The iron housing of an indexing table has a recess in its front, 114 mm wide, with the oil filler and two foot bolts in it. This part screens the recess and gives the line builder two threads for light brackets.

- Datum: the dial's axis and the housing's sole; x right, y rear, z up.
- M8 threads facing up at (±70.5, −110, 80).
- It hangs on two lugs whose front faces lie at y = −100. Each has a seat underneath at z = 8, open to the front and side. The seats start at x = ±58 and y = −84, with a 6.5 mm corner radius, and have an M6 thread at (±70, −93).
- The bench lies at z = 0.
- Filler and bolts are reached from above with the part fitted: between the lugs, keep y = −101 to −82.5 free above z = 20.
- No station presses on it. The hall is dry and heated.
- 200 a year.

The part has to reach under two lugs, stand in front of the recess and hold two upright threads. I mill all of it from one 6061-T6 flat bar: an upright of 160 × 79.5 × 15 mm with two ears at its foot.

The 15 mm leave 3.5 mm of metal on each side of an M8 thread. The threads are 24 mm deep, three diameters, because aluminium strips sooner than steel.

The ears are 7.5 mm thick in seats 8 mm high, so the whole underside, upright and ears, lies at z = 0.5. The M6 screws come from below and are countersunk; a raised head would lift the table off the bench. An ear that filled its seat would do the same if it were milled 0.1 mm too thick, for an underside level with the sole leaves nothing for tolerance.

The upright's back lies at y = −102.5. That keeps it out of the tool space and 2.5 mm clear of the lugs, so only the ears bear. Their inner corners have a 4 mm bevel, since a square corner would foul the seat's 6.5 mm radius. A 2 mm bevel would be too small: its end at (±62, −84.5) would lie just 6.5 mm from the radius's centre, so it would touch the seat with no clearance. The 4 mm bevel leaves 0.5 mm there.

CAD program (build123d, mm):

```python
"""Front plate. Stands clear of the lugs, on two ears that are screwed under them."""

from build123d import *

FINE_EDGE = 0.3
HALF_W, HEIGHT = 80, 80
FRONT = -100
PLATE_T, PLATE_GAP, PLATE_HOLE_X = 15, 2.5, 70.5
PLATE_THREAD = 24
UNDERSIDE = 0.5  # over the sole, so that a thick ear doesn't lift the table
EAR_W, EAR_T, EAR_END = 20, 7.5, -84.5
EAR_CORNER = 4  # clears the seat's corner radius
EAR_SCREW_Y = -93
EAR_SCREWS = [(side * (HALF_W - EAR_W / 2), EAR_SCREW_Y) for side in (-1, 1)]
PITCH = {3: 0.5, 4: 0.7, 5: 0.8, 6: 1, 8: 1.25}
TAP_DRILL = {3: 2.5, 4: 3.3, 5: 4.2, 6: 5, 8: 6.8}
CLEAR = {2: 2.2, 3: 3.4, 4: 4.5, 5: 5.5, 6: 6.6, 8: 9}
SUNK_HEAD = 2.24  # ISO 10642, times the thread
UP = (Align.CENTER, Align.CENTER, Align.MIN)
CUT = Mode.SUBTRACT


def half_section(*points):
    """The face through (radius, z) points that is revolved about z."""
    return Face(Wire.make_polygon([(r, 0, z) for r, z in points]))


def tapped(d, depth):
    """A blind thread down from z = 0; its core hole goes three pitches further."""
    core, end = TAP_DRILL[d], depth + 3 * PITCH[d]
    section = half_section((0, 0), (d / 2, 0), (d / 2, -depth), (core / 2, -depth), (core / 2, -end), (0, -end - 0.3 * core))
    return Solid.revolve(section, 360, Axis.Z)


back = FRONT - PLATE_GAP
with BuildPart() as plate:
    with Locations((0, back - PLATE_T / 2, UNDERSIDE)):
        Box(2 * HALF_W, PLATE_T, HEIGHT - UNDERSIDE, align=UP)
        with Locations((-PLATE_HOLE_X, 0, HEIGHT - UNDERSIDE), (PLATE_HOLE_X, 0, HEIGHT - UNDERSIDE)):
            add(tapped(8, PLATE_THREAD), mode=CUT)
    chamfer(plate.edges().group_by(Axis.Y)[0], FINE_EDGE)
    # Ears
    with BuildSketch(Plane.XY.offset(UNDERSIDE)) as ears:
        with Locations(*[(x, back) for x, _ in EAR_SCREWS]):
            Rectangle(EAR_W, EAR_END - back, align=(Align.CENTER, Align.MIN))
        chamfer(ears.vertices().group_by(Axis.Y)[-1].sort_by(Axis.X)[1:3], EAR_CORNER)
    extrude(amount=EAR_T)
    with Locations(*[Location((x, y, UNDERSIDE), (180, 0, 0)) for x, y in EAR_SCREWS]):
        CounterSinkHole(CLEAR[6] / 2, SUNK_HEAD * 3, counter_sink_angle=90)

result = plate.part
```
